- Gears up the movement of a gauge's pressure tube, 12 to 1. Datum: its arbor's axis, with 0° towards the pinion at zero pressure, counter-clockwise seen from the front.
- Turns +22.5° at full pressure.
- Pinion: 12 teeth, module 0.3, 20°, profile shift +0.3, 23.4 mm away.
- Arbor: a knurl of 2.85 mm diameter, 1.2 mm long, against a collar.
- Link: its rivet has a 1.6 mm tenon and sits at 7.9 mm radius, at -160°.
- A fixed 4 mm pillar stands at 13 mm radius, at 0°. It must stop the sector at -6.9° and +29.5°.
- The link's radius must be adjustable by a tenth either way at calibration, and stay set.
- Glycerin; 60,000 a year.

Twelve to one on a 12-tooth pinion means a 144-tooth wheel, of which I keep 29 teeth. The rim's profile shift is -0.3, to match the pinion at 23.4 mm. I blank the sector from 1.2 mm brass, ream its 2.8 mm seat and hob the teeth.

An arc slot 4.6 mm wide runs round the pillar with 0.3 mm free on each side, and its ends are the two stops. This slot sets the fan's width: 72.5° leaves 2 mm of brass beyond each of its ends, though the teeth in use need less.

The tail doesn't run straight to the rivet. It is a U-shaped strap, 2 mm wide and 11 mm deep. Squeezing or opening the U moves the rivet's eye, and 0.8 mm is a tenth of the radius. The brass keeps its new shape. Inside corners of the outline are rounded to at least 0.8 mm.

The part in FreeCAD (millimetres):

```python
"""Sector."""

from math import acos, atan, cos, degrees, hypot, pi, radians, sin, tan
import FreeCAD as App
import Part
from FreeCAD import Vector

MODULE = 0.3
SECTOR_TEETH = 144
SHIFT = 0.3
BACKLASH = 0.02
SHAFT_SEAT_D = 2.8
SECTOR_T, MESH_ANGLE, FAN_FROM, FAN_TEETH = 1.2, 130, -47.5, 29
TAIL_R, TAIL_ANGLE, LOOP_DEPTH, LOOP_INSET, STRAP_W = 7.9, -30, 11, 0.8, 2
STOP_R, STOP_SLOT, SECTOR_RANGE = 13, 4.6, (-6.9, 29.5)
PILLAR_D = 4
EYE_R = 2.7
RIVET_TENON = 1.6
EDGE = 0.2

ORIGIN, Z_AXIS = Vector(0, 0, 0), Vector(0, 0, 1)


def polar(r, angle):
    return Vector(r * cos(radians(angle)), r * sin(radians(angle)), 0)


def line(a, b):
    return Part.LineSegment(a, b).toShape()


def arc(a, b, c):
    return Part.Arc(a, b, c).toShape()


def plate(edges):
    """A closed outline, extruded to the thickness of the sector."""
    return Part.Face(Part.Wire(edges)).extrude(Z_AXIS * SECTOR_T)


def upright_edges(shape):
    return [e for e in shape.Edges if abs(e.Vertexes[0].Z - e.Vertexes[-1].Z) > SECTOR_T / 2]


def tooth_gap(teeth, shift):
    """One gap of a 20 degree involute gear, on the x axis."""
    pitch_r = MODULE * teeth / 2
    base, root, tip = pitch_r * cos(radians(20)), pitch_r + (shift - 1.25) * MODULE, pitch_r + (shift + 1.1) * MODULE

    def involute(r):
        return tan(acos(base / r)) - acos(base / r)

    half = (pi / 2 - 2 * shift * tan(radians(20)) + BACKLASH / MODULE) / teeth - involute(pitch_r)
    flank = [polar(r, degrees(half + involute(r))) for r in (root, tip - MODULE, tip)]
    other = [Vector(p.x, -p.y, 0) for p in flank]
    bottom, top = Vector(root, 0, 0), Vector(tip + MODULE, 0, 0)
    return plate([
        line(bottom, flank[0]),
        arc(*flank),
        line(flank[2], top),
        line(top, other[2]),
        arc(other[2], other[1], other[0]),
        line(other[0], bottom),
    ])


toothed = True

fan, slack = FAN_TEETH * 360 / SECTOR_TEETH, degrees((STOP_SLOT - PILLAR_D) / 2 / STOP_R)

# the loop is squeezed or opened to set the span
lean = LOOP_INSET / LOOP_DEPTH
half_w = STRAP_W / 2 / cos(atan(lean))  # half the strap, measured along x
outer_y, inner_y = LOOP_DEPTH + STRAP_W / 2, LOOP_DEPTH - STRAP_W / 2
outer_x, inner_x = lean * outer_y - half_w, lean * inner_y + half_w
points = [
    Vector(-half_w, 0, 0),
    Vector(outer_x, -outer_y, 0),
    Vector(TAIL_R - outer_x, -outer_y, 0),
    Vector(TAIL_R + half_w, 0, 0),
    Vector(TAIL_R - half_w, 0, 0),
    Vector(TAIL_R - inner_x, -inner_y, 0),
    Vector(inner_x, -inner_y, 0),
    Vector(half_w, 0, 0),
]
tail = Part.Face(Part.makePolygon(points + points[:1])).extrude(Z_AXIS * SECTOR_T)
tail = tail.makeFillet(
    2.8 - STRAP_W / 2, [e for e in upright_edges(tail) if abs(e.CenterOfMass.y + inner_y) < 0.01]
)
tail = tail.makeFillet(
    2.8 + STRAP_W / 2, [e for e in upright_edges(tail) if abs(e.CenterOfMass.y + outer_y) < 0.01]
)
eye_center = Vector(TAIL_R, 0, 0)
eye_disc = Part.makeCylinder(EYE_R, SECTOR_T, eye_center)
eye_disc = eye_disc.rotated(eye_center, Z_AXIS, -90)  # the circle starts inside the strap
tail = tail.fuse(eye_disc).removeSplitter().rotated(ORIGIN, Z_AXIS, TAIL_ANGLE - MESH_ANGLE)
eye = polar(TAIL_R, TAIL_ANGLE - MESH_ANGLE)


def inside_corner(edge):
    """Where the hub meets the fan and the strap, or the eye meets the strap."""
    c = edge.CenterOfMass
    return hypot(c.x, c.y) < 3.2 + 0.05 or hypot(c.x - eye.x, c.y - eye.y) < EYE_R + 0.05


rim_r = MODULE * (SECTOR_TEETH / 2 + 1 - SHIFT)
rim = [polar(rim_r, FAN_FROM + a) for a in (0, fan / 2, fan)]
sector = plate([line(ORIGIN, rim[0]), arc(*rim), line(rim[2], ORIGIN)])
sector = sector.fuse(Part.makeCylinder(3.2, SECTOR_T)).fuse(tail).removeSplitter()
sector = sector.makeFillet(0.8, [e for e in upright_edges(sector) if inside_corner(e)])  # inside corners R0.8

# the ends of this slot meet a pillar just beyond the scale
swing = slack - SECTOR_RANGE[1], -SECTOR_RANGE[0] - slack
middle = sum(swing) / 2
slot_in, slot_out = STOP_R - STOP_SLOT / 2, STOP_R + STOP_SLOT / 2
start_end = polar(STOP_R, swing[0]) + polar(STOP_SLOT / 2, swing[0] - 90)
far_end = polar(STOP_R, swing[1]) + polar(STOP_SLOT / 2, swing[1] + 90)
slot = plate([
    arc(polar(slot_in, swing[0]), polar(slot_in, middle), polar(slot_in, swing[1])),
    arc(polar(slot_in, swing[1]), far_end, polar(slot_out, swing[1])),
    arc(polar(slot_out, swing[1]), polar(slot_out, middle), polar(slot_out, swing[0])),
    arc(polar(slot_out, swing[0]), start_end, polar(slot_in, swing[0])),
])
sector = sector.cut(slot)

if toothed:
    gap = tooth_gap(SECTOR_TEETH, -SHIFT)
    gaps = [gap.rotated(ORIGIN, Z_AXIS, FAN_FROM + i * fan / FAN_TEETH) for i in range(FAN_TEETH + 1)]
    sector = sector.cut(gaps)

sector = sector.cut(Part.makeCylinder(SHAFT_SEAT_D / 2, SECTOR_T))
if toothed:
    sector = sector.cut(Part.makeCone(SHAFT_SEAT_D / 2 + EDGE, SHAFT_SEAT_D / 2, EDGE))
sector = sector.cut(Part.makeCylinder(RIVET_TENON / 2, SECTOR_T, eye))

result = sector
Part.show(result)
```
